- Closes the underside of a drone's motor mount, so that grass and grit don't get in from below and the motor's leads don't hang out.
- Datum: the inner end of the mount's lower face, which is 60 x 37 mm; X runs outward.
- The opening runs from X 18.5 to 49 and is up to 34 mm wide.
- M2.5 threads are at X 4 and 46, Y ±15.
- It carries no load, but sits at the tip of an arm, where mass lowers the arm's resonance.
- It comes off whenever a motor is changed.
- Wet grass, sun and vibration.
- Six to a craft: 300 a year.

With no load to carry, this part should be light and flat. I choose phenolic laminate, 0.8 mm thick: about 2 g, half of what aluminium of the same size would weigh. It also insulates, which is welcome right under the motor's leads.

It is as wide as the mount, 37 mm, and 50 mm long. That is enough to cover the opening, with 1 mm to spare at its outer end. Four 2.7 mm holes take M2.5 screws with low heads; sheet this thin has no depth for countersinks.

The sheet is drilled and routed, which needs no tool of its own at 300 a year. Cut laminate draws water at its edges, so the cover is painted afterwards to seal them.

The model, in build123d:

```python
"""Mount cover. Origin in the middle of the face that bears on the mount, 25 mm outward of the mount's inner end; Z points away from the mount."""

from build123d import *

m25_clear = 2.7
mount_screw_x = (4, 14, 46, 56)
mount_screw_span = 30
cover_size = (50, 37)
cover_thickness = 0.8
plate_corner = 1
cover_x = cover_size[0] / 2


def pairs(places, span):
    """Two points, span apart across the arm, at each place along it."""
    return [(x, side * span / 2) for x in places for side in (1, -1)]


cover_holes = pairs([x - cover_x for x in mount_screw_x[::2]], mount_screw_span)


def plate_outline(size):
    with BuildSketch() as outline:
        RectangleRounded(*size, plate_corner)
    return outline.sketch


with BuildPart() as cover:
    extrude(plate_outline(cover_size), cover_thickness)
    with Locations(*cover_holes):
        Hole(m25_clear / 2)

result = cover.part
```
